A handheld instrument's sheet-metal case is open at the back, and this part closes it and lets in air for a fan. Dimensions in mm from the top of the base under the panel, at the middle of the panel's outer face: x to the right as seen from the instrument's front, z up.
- It stands between base and top deck, 57 apart.
- Case sides: 122 over their outsides. M3 threads in each, 6.9 forward of the panel's outer face, at z = 6 and 53.
- Fan inside, against the panel: 25 square, centred at (-38, 41), with a round opening of 22.6. Its two 2.2 mm screws enter from outside at (-28, 31) and (-48, 51).
- At least 200 mm² of openings for the air, which no finger can enter.
- Hands hold the tool here, so no sharp edges.
- Yearly need: 3,000.

A plain U of 1.21 mm aluminium 5052 does this without a mould. It is cut by laser, folded at each side to an inside radius equal to its thickness, and tumbled to take off the sharp edges.

The folded laps are 10 mm long and lie outside the case's sides with 0.1 mm of play each. Two 3.4 mm holes in each lap take the M3 screws, clear of the bend by nearly 3 mm.

In height the panel has 0.2 mm of play at each edge, because it is pushed in between base and deck: at 57 mm it would fill their gap and could jam. It is 56.6 mm high, from z = 0.2 to 56.8. The base's top is z = 0, so all holes stay in line with the case's threads and the fan.

The inlet is five upright slots, 2.4 mm wide, too narrow for a finger. Their lengths, 15.5 to 22 mm, follow the fan's round opening, so the fan's frame covers almost nothing of them. Together they give about 220 mm², though the fan's hub lies close behind some 90 of it. The strips between them are 1.6 mm wide. Two 2.4 mm holes pass the fan's screws.

The part in CadQuery (millimetres):

```python
"""Rear panel. y points to the rear, and the panel's outer face lies at y = 52.5."""

import math
import cadquery as cq

SIDES = (1, -1)
HALF = 61
REAR = 52.5
SHEET = 1.21
SHELL_H = 57
PANEL_PLAY = 0.2  # to the base, whose top is z = 0, and to the deck
SHELL_END = 50.4
PANEL_LAP, PANEL_SCREW_Y, PANEL_SCREW_Z = 10, SHELL_END - 4.8, (6, 53)  # the M3 nut pressed into the case's side keeps 4.8 to that side's rear edge
FAN_X = -38
FAN_Z = 41
FAN_PITCH = 20
FAN_SCREWS = [(FAN_X + s * FAN_PITCH / 2, FAN_Z - s * FAN_PITCH / 2) for s in SIDES]
VENTS = [(FAN_X + x, 2 * math.sqrt(11.5 ** 2 - x * x) - 1) for x in (-8, -4, 0, 4, 8)]
VENT_W = 2.4


def block(half, depth, radius):
    """Block from the legs' ends towards the rear, with its rear corners rounded."""
    return (
        cq.Workplane("XY", origin=(0, REAR - PANEL_LAP, PANEL_PLAY))
        .box(2 * half, depth, SHELL_H - 2 * PANEL_PLAY, centered=(True, False, False))
        .edges("|Z and >Y")
        .fillet(radius)
    )


# sheet bent to a U
panel = block(HALF + SHEET + 0.1, PANEL_LAP, 2 * SHEET).cut(block(HALF + 0.1, PANEL_LAP - SHEET, SHEET))

screws = (
    cq.Workplane("YZ", origin=(-2 * HALF, 0, 0))
    .pushPoints([(PANEL_SCREW_Y, z) for z in PANEL_SCREW_Z])
    .circle(3.4 / 2)
    .extrude(4 * HALF)
)
panel = panel.cut(screws)

rear = cq.Workplane("XZ", origin=(0, REAR, 0))
for x, length in VENTS:
    panel = panel.cut(rear.pushPoints([(x, FAN_Z)]).slot2D(length, VENT_W, 90).extrude(SHEET))
panel = panel.cut(rear.pushPoints(FAN_SCREWS).circle(1.2).extrude(SHEET))

result = panel
```
